A machine's hood has an acrylic pane in front of a steel sheet. At its lower corners the pane needs fasteners that look good from the front, since they sit in plain view.

From the pane's outer face inward, there are 5 mm of acrylic with a 7 mm hole, then 2 mm of steel with an M5 thread on the same axis. Behind that, 8 mm are free. The pane grows with warmth more than the steel does, by about 0.4 mm at each hole, and must be able to slide. It weighs 5 kg; when the hood is dropped shut, reckon 100 N pulling it away from the sheet at one fastener. Acrylic cracks under sharp or concentrated pressure.

Each is fitted once, by hand, and seldom removed. Cleaning is with a damp cloth. We use 240 a year.

A broad head and a thin stud in one piece answer this. The head is 30 mm across, so round the 7 mm hole it bears on about 670 mm² of acrylic; 100 N there is only 0.15 MPa. It is flat underneath and 5 mm thick, with a 1 mm chamfer at the front rim, and has no slot or socket, so the visible face stays clean. The fitter turns it in by its rim.

The stud is M5, 12 mm long. It passes the 5 mm pane and the 2 mm sheet, and ends 4.8 mm behind, within the 8 mm that are free, so the whole depth of the sheet's thread is used. In the 7 mm hole it has 1 mm all round, which is room enough for the pane's 0.4 mm. The head can stop only on the acrylic, so turned tight it would pinch the pane against the sheet, and left slack the cap could work loose. The fitter therefore turns the head back a quarter turn (0.2 mm) from the pane, holds it, and locks the stud with an M5 thin nut, 2.7 mm thick, against the back of the sheet. The nut sets the stud's length: one of 10 mm would end 2.8 mm behind the sheet, and less its 0.6 mm chamfer would leave 0.5 mm of the nut's thread empty. A small chamfer at its tip helps it find the thread.

Stud and head are turned from 6061 bar, the face finished in soft jaws. Anodising keeps it bright under the cleaning cloth.

The part in build123d (millimetres):

```python
"""Pane cap, drawn about its own axis: z = 0 is the head's underside, the head looks to +z and the stud points inward, to -z."""

from build123d import *

CAP_D, CAP_T = 30, 5
STUD_D, STUD_L = 5, 12  # long enough for a thin lock nut behind the sheet, which holds the head 0.2 off the pane


def outline(points):
    """A sketch through (u, v) or (u, v, corner radius)."""
    with BuildSketch() as shape:
        Polygon(*[p[:2] for p in points], align=None)
        for u, v, radius in (p for p in points if len(p) == 3 and p[2]):
            fillet(shape.vertices().sort_by_distance((u, v, 0))[0], radius)
    return shape.sketch


def turned(profile, mode=Mode.ADD):
    revolve(Plane.XZ * outline(profile), Axis.Z, mode=mode)


stud, tip, rim = STUD_D / 2, -STUD_L, CAP_D / 2
with BuildPart() as cap:
    turned([(0, tip), (stud - 0.6, tip), (stud, tip + 0.6), (stud, 0), (rim, 0), (rim, CAP_T - 1), (rim - 1, CAP_T), (0, CAP_T)])

result = cap.part
```
